A drone's electronics bay is reached through an opening in its top deck. This part keeps rain out between deck and hatch.
- Opening: 210 x 230 mm, corner radius 60.
- Hatch: 238 x 258 mm, corner radius 74, 1.5 mm aluminium, on the same centre.
- The hatch seats hard on eight standoffs, 4.2 mm across, which hold it 2 mm above the deck. From the centre they stand at (±112, ±55) and (±45, ±122) mm.
- The hatch comes off for service and must seal again afterwards.
- Outdoors, sun and salt air.
- 40 a year.

The gap is fixed at 2 mm by the standoffs, so the thickness decides whether it seals. A 2 mm sheet would only touch. I use 3 mm closed-cell EPDM sponge, which the hatch squeezes by a third; the standoffs stop it from being crushed further.

The ring fills the whole 14 mm lap between opening and hatch edge. Its eight holes are 4.6 mm, which clears the standoffs by 0.2 mm all round and leaves 4.7 mm of sponge on either side, so water has no short way past a screw.

It is laser-cut in one piece, without joints at the corners. It is glued to the deck and stays there when the hatch is lifted.

The model, in CadQuery:

```python
"""Hatch gasket. Closed-cell EPDM sponge, as thick as it is cut."""

import cadquery as cq

OPENING_W, OPENING_L, OPENING_R, HATCH_LAP = 210, 230, 60, 14  # the hatch's lap over the opening is the ring's width
GASKET_T = 3
GASKET_HOLE = 4.6
HATCH_SCREWS = [(s * x, e * y) for s in (-1, 1) for e in (-1, 1)
                for x, y in (((OPENING_W + HATCH_LAP) / 2, OPENING_L / 2 - OPENING_R), (OPENING_W / 2 - OPENING_R, (OPENING_L + HATCH_LAP) / 2))]
HATCH = (OPENING_W + 2 * HATCH_LAP, OPENING_L + 2 * HATCH_LAP, OPENING_R + HATCH_LAP)

opening = (
    cq.Workplane("XY")
    .rect(OPENING_W, OPENING_L)
    .extrude(GASKET_T)
    .edges("|Z")
    .fillet(OPENING_R)
)

gasket = (
    cq.Workplane("XY")
    .rect(HATCH[0], HATCH[1])
    .extrude(GASKET_T)
    .edges("|Z")
    .fillet(HATCH[2])
    .cut(opening)
    .faces(">Z")
    .workplane(origin=(0, 0, GASKET_T))
    .pushPoints(HATCH_SCREWS)
    .hole(GASKET_HOLE)
)

result = gasket
```
